This part closes a 3 kg round robot vacuum from above and carries its laser turret. Datum: floor under the wheel axle's middle, nose −y, left +x.

- Chassis: six towers end at z 62, at (±60, −113), (±147, 20), (±120, 76). Behind y 10 its rim lies at z 20, radius 163.3, with a lip of radius 161.2 inside.
- Bumper, in front: inner radius 160.3 at z 74, where it rests; moves 3.5 mm back and 2 mm to each side.
- Dust bin: replaces the rear wall behind y 104.4, up to z 67; its latch hooks in behind the wall left above it, up to z 70.
- Turret at (0, −45): flange 87.6 mm across, 2 mm thick, flush at z 75; a 60 mm head turns through it.
- Lidar base: top z 62, screws at (±38, −50), (±19, −3).
- Cover plate: radius 151.2, on z 75.
- Key: 25 × 37 mm oval at (0, −112).
- Fan air leaves at the left, y 67, z 39.
- Sensors hung under the deck: dock receivers at (0, −143) and (±113, 103), wall sensor at (−113, −92).
- Wheel housings: reach z 73.3 at x ±93 to ±121, within 16.5 mm of the axle.

Lifting by hand puts 30 N on it. Indoor use; 50,000 a year.

The shell has to join turret, bumper and bin openings in true position, so I make it one PC-ABS moulding, tough enough for knocks.

The deck is 2.5 mm thick, z 72.5 to 75, but only 1.5 mm over the wheel housings. Round the turret it sinks to a 2 mm seat at z 73, which brings the flange flush; a 64 mm hole clears the head by 2 mm all round. Bosses of 6.4 mm reach down to the towers at z 62 and to the lidar base. Lifting puts 30/6 = 5 N on each tower screw on average, but more on the nearest when the robot is lifted by an edge. Even all 30 N on one screw, over 5 mm of full thread, is only 30/(π × 2.9 × 5) = 0.7 N/mm² of shear, which PC-ABS bears easily.

Behind, a 2.1 mm wall drops to the chassis rim and overlaps its lip with 0.2 mm play. In front, a skirt of radius 156.7 leaves the bumper 3.6 mm for its 3.5 mm travel, and the ledge at z 74 carries it. A slanting blow could push it √(3.5² + 2²) = 4.0 mm; the skirt stops it 0.4 mm before that.

The fan blows through 23 slots, 2 mm high, in staggered rows. They all run along x, so one slide forms them. They open only 194 mm², which costs some flow.

The model, in CadQuery:

```python
"""Upper shell."""

from math import cos, radians, sin
import cadquery as cq

SIDES = (1, -1)  # left, right
WALL = 2
DRAFT = 0.6
PILOT = {2.9: 2.3, 2.5: 2.0, 2.2: 1.75, 1.7: 1.35}  # holes for thread-forming screws
PLAY = 0.1  # on each side of a module in its pocket
BODY_R, RIM_Z, TOP_Z, SHOULDER_R = 163.5, 20, 77, 7
SPLIT_Y, DECK_Z, DECK_TOP, PLATE_R = 10, 72.5, 75, 151.2
SKIRT_R, SKIRT_Z, SKID_R = 156.7, 42, 157.9  # the front frame behind the bumper
TOWERS, TOWER_TOP = [(60, -113), (147, 20), (120, 76)], 62
CLIPS, CLIP_W = [(146, -15, 66.5, 0.8), (50, -136, 66.5, 0.8), (60, 130, 70, 0.45)], 8  # x, y, z and depth of each barb
GRILLE_Y, GRILLE_Z, GRILLE_PITCH, GRILLE_COUNT, GRILLE_SLOT, GRILLE_W = 67, 39, (6.2, 4.5), 5, (4.6, 2), 26.4
LIP_Z = 74.2
LEAF_ANGLE = 15
WELL_X = (94.8, 119.2, 135.2)
PORT = (50, 16)
PORT_WALL = 1.6
DUCT_Z = 49
DUCT_MOUTH_X = 41
DUCT_TOP = DUCT_Z + PORT[1] - PORT_WALL
LIDAR_Y = -45
TURRET_Z = 73
TURRET_SCREW_R = 40.3
LIDAR_Z = 60
LIDAR_SCREWS = [(38, -5), (19, 42)]
HEAD_R = 30
KEY_Y = -112
KEY = (25, 37)
KEY_SCREW_X = 19
KEY_BOARD_Z = 66.4
RECEIVERS = [(143, 0), (152.8, 132.4), (152.8, -132.4)]
RECEIVER = (7, 6)
WALL_SENSOR_AT = (145.5, -51)
WALL_SENSOR = (16, 8)
SENSOR_EAR, SENSOR_EAR_Z = 2.6, 67.5
BOARD_T = 1.6
BIN_TOP = 67
WING_Y = 104.4


def polar(r, angle, about=(0, 0)):
    return about[0] + r * cos(radians(angle)), about[1] + r * sin(radians(angle))


def paired(*points):
    return [(s * x, y) for x, y in points for s in SIDES]


def around(places):
    return [(x, y + LIDAR_Y) for x, y in places]


SENSORS = [(*at, RECEIVER) for at in RECEIVERS] + [(*WALL_SENSOR_AT, WALL_SENSOR)]
SENSOR_SCREWS = [polar(r - size[1] / 2 - SENSOR_EAR, angle - 90) for r, angle, size in SENSORS]
TURRET_SCREWS = [polar(TURRET_SCREW_R, 45 + 90 * k) for k in range(4)]


def level(z):
    return cq.Workplane("XY", origin=(0, 0, z))


def discs(d, places, z0, z1, angle=0):
    return level(z0).pushPoints(places).circle(d / 2).extrude(z1 - z0, taper=angle)


def blocks(size, places, z0, z1, angle=0):
    """Rectangles by their size and their middles, narrowing from z0 to z1 by the draft angle."""
    return level(z0).pushPoints(places).rect(*size).extrude(z1 - z0, taper=angle)


def rim_block(r, angle, size, z0, z1, draft=0):
    """A block at radius r, an angle to the left of the nose."""
    return blocks(size, [(0, -r)], z0, z1, draft).rotate((0, 0, 0), (0, 0, 1), angle)


def turned(points):
    """A solid of revolution from its (r, z) section."""
    return cq.Workplane("XZ").polyline(points).close().revolve(360, (0, 0, 0), (0, 1, 0))


def shell_cuts():
    """What the rear wall gives up to the bumper and to the bin."""
    bumper = blocks((400, SPLIT_Y + 200.5), [(0, (SPLIT_Y + 0.5 - 200) / 2)], RIM_Z - 1, 80, DRAFT)
    window = (
        cq.Workplane("YZ")
        .polyline([(WING_Y - 0.8, 10), (200, 10), (200, BIN_TOP + 0.3), (WING_Y - 0.2, BIN_TOP + 0.3)])
        .close()
        .extrude(200, both=True)
        .edges(cq.selectors.NearestToPointSelector((0, WING_Y - 0.2, BIN_TOP + 0.3)))
        .fillet(5)
    )
    return bumper, window


def grille_cuts():
    places = []
    for k in range(GRILLE_COUNT):  # every other row is set over by half a pitch
        count = GRILLE_COUNT - k % 2
        z = GRILLE_Z + (k - GRILLE_COUNT // 2) * GRILLE_PITCH[1]
        places += [(GRILLE_Y + (i - (count - 1) / 2) * GRILLE_PITCH[0], z) for i in range(count)]
    plane = cq.Workplane("YZ", origin=(135, 0, 0))
    field = plane.pushPoints([(GRILLE_Y, GRILLE_Z)]).rect(GRILLE_W, GRILLE_W).extrude(65)
    slots = cq.Workplane("YZ", origin=(135, 0, 0)).pushPoints(places).rect(*GRILLE_SLOT).extrude(65).intersect(field)
    panel = (
        cq.Workplane("YZ", origin=(130, 0, 0))
        .pushPoints([(GRILLE_Y, GRILLE_Z)])
        .rect(35, 27)
        .extrude(70)
        .edges("|X")
        .fillet(2)
        .cut(discs(2 * BODY_R - 0.8, [(0, 0)], RIM_Z, TOP_Z, 1))
    )
    return panel, slots


def make_upper_shell():
    lidar, (bumper_cut, bin_cut) = (0, LIDAR_Y), shell_cuts()

    # Rear wall and rim; deck; ledge and skirt under the bumper's lip
    points = [(151, DECK_Z), (153.5, DECK_Z), (153.7, DECK_TOP), (160.4, DECK_TOP), (161.4, RIM_Z), (BODY_R, RIM_Z), (162.5, TOP_Z), (PLATE_R + 0.5, TOP_Z), (PLATE_R + 0.4, DECK_TOP), (151, DECK_TOP)]
    section = cq.Sketch().polygon([*points, points[0]])
    for corner, r in (((162.5, TOP_Z, 0), SHOULDER_R), ((160.4, DECK_TOP, 0), SHOULDER_R - 2.1)):
        section = section.reset().vertices(cq.selectors.NearestToPointSelector(corner)).fillet(r)
    shell = cq.Workplane("XZ").placeSketch(section.reset()).revolve(360, (0, 0, 0), (0, 1, 0))
    shell = shell.cut(bumper_cut).cut(bin_cut)
    shell = shell.union(discs(2 * PLATE_R + 0.4, [(0, 0)], DECK_Z, DECK_TOP))

    ledge = turned([(150.9, LIP_Z - 0.2), (150.9, DECK_Z), (SKIRT_R - 2.7, DECK_Z), (SKIRT_R - 2.3, SKIRT_Z), (SKIRT_R - 0.35, SKIRT_Z), (SKIRT_R, LIP_Z - 0.2)])
    ledge = ledge.intersect(blocks((400, SPLIT_Y + 201), [(0, (SPLIT_Y + 1 - 200) / 2)], DECK_TOP, SKIRT_Z - 1, DRAFT))
    notches = [(0, 16, 66), (WALL_SENSOR_AT[1], 22, 66), (LEAF_ANGLE, 13, 56), (-LEAF_ANGLE, 13, 56)]
    for a, width, top in notches:
        ledge = ledge.cut(rim_block(SKIRT_R, a, (width, 14), SKIRT_Z - 1, top, DRAFT))
    shell = shell.union(ledge)

    skids = (
        level(DECK_Z)
        .circle(SKID_R)
        .circle(SKIRT_R - 1)
        .extrude(LIP_Z - 0.2 - DECK_Z)
        .intersect(blocks((400, 15), [(0, -14.5)], DECK_Z - 1, LIP_Z + 1))
    )
    shell = shell.union(skids)  # skids that carry the bumper's ends as it sways

    # Sunk seat of the turret; bosses, catches and sensor seats
    shell = (
        shell.union(discs(2 * (TURRET_SCREW_R + 5.8), [lidar], TURRET_Z - WALL, DECK_Z))
        .union(discs(6.4, paired(*TOWERS), DECK_Z, TOWER_TOP, DRAFT))
        .union(discs(6.4, around(paired(*LIDAR_SCREWS)), DECK_Z, LIDAR_Z + WALL, DRAFT))
        .union(discs(5.2, around(TURRET_SCREWS), TURRET_Z - WALL, 66.5, DRAFT))
        .union(discs(5, paired((KEY_SCREW_X, KEY_Y)), DECK_Z, KEY_BOARD_Z + BOARD_T, DRAFT))
    )
    for x, y, z, _ in CLIPS:
        shell = shell.union(blocks((1.7, CLIP_W + 2), paired((x + 0.95, y)), DECK_Z, z, DRAFT))
    for r, angle, (width, depth) in SENSORS:
        shell = shell.union(rim_block(r, angle, (width + 3, depth + 3), DECK_Z - 3, DECK_TOP))
    shell = shell.union(discs(4.8, SENSOR_SCREWS, DECK_Z, SENSOR_EAR_Z, DRAFT))
    # keep the bin's lid shut
    for x, end in ((26, 140), (79, 125)):
        shell = shell.union(blocks((1.4, end - 72), paired((x + 0.7, (72 + end) / 2)), DECK_Z, BIN_TOP + 0.3, DRAFT))
    shell = shell.union(blocks((160, 1.4), [(0, y + 0.7) for y in (78, 112)], DECK_Z, BIN_TOP + 0.3, DRAFT))
    shell = shell.union(blocks((PORT[0] - 10, 1.6), [(DUCT_MOUTH_X, 52)], DECK_Z, DUCT_TOP + PORT_WALL, DRAFT))

    shell = (
        shell.cut(discs(2 * (TURRET_SCREW_R + 3.8), [lidar], TURRET_Z, DECK_TOP))
        .cut(discs(2 * HEAD_R + 4, [lidar], LIDAR_Z, DECK_TOP))
        .cut(level(DECK_Z).center(0, KEY_Y).slot2D(KEY[1] + 0.4, KEY[0] + 0.4, 90).extrude(DECK_TOP - DECK_Z))
        .cut(blocks((2.3, CLIP_W + 0.4), paired(*((x - 1.05, y) for x, y, _, _ in CLIPS)), DECK_Z, DECK_TOP))
    )
    for r, angle, (width, depth) in SENSORS:
        shell = shell.cut(rim_block(r, angle, (width + 2 * PLAY, depth + 2 * PLAY), DECK_Z - 3, DECK_Z))
    shell = shell.cut(discs(PILOT[2.2], SENSOR_SCREWS, SENSOR_EAR_Z, DECK_TOP - 1.2))
    x0, x1 = WELL_X[0] - 2, WELL_X[1] + 2.6
    wells = blocks((x1 - x0, 38), paired(((x0 + x1) / 2, 0)), DECK_Z, DECK_Z + 1).edges("|Z").fillet(2)
    shell = (
        shell.cut(wells)  # room for the wheel housings
        .cut(discs(PILOT[2.9], paired(*TOWERS) + around(paired(*LIDAR_SCREWS)), LIDAR_Z, DECK_TOP))
        .cut(discs(PILOT[2.5], around(TURRET_SCREWS), LIDAR_Z, DECK_TOP))
        .cut(discs(PILOT[2.2], paired((KEY_SCREW_X, KEY_Y)), LIDAR_Z, DECK_TOP))
    )

    # Exhaust grille in a sunk panel
    panel, slots = grille_cuts()
    return shell.cut(panel).cut(slots)


result = make_upper_shell()
```
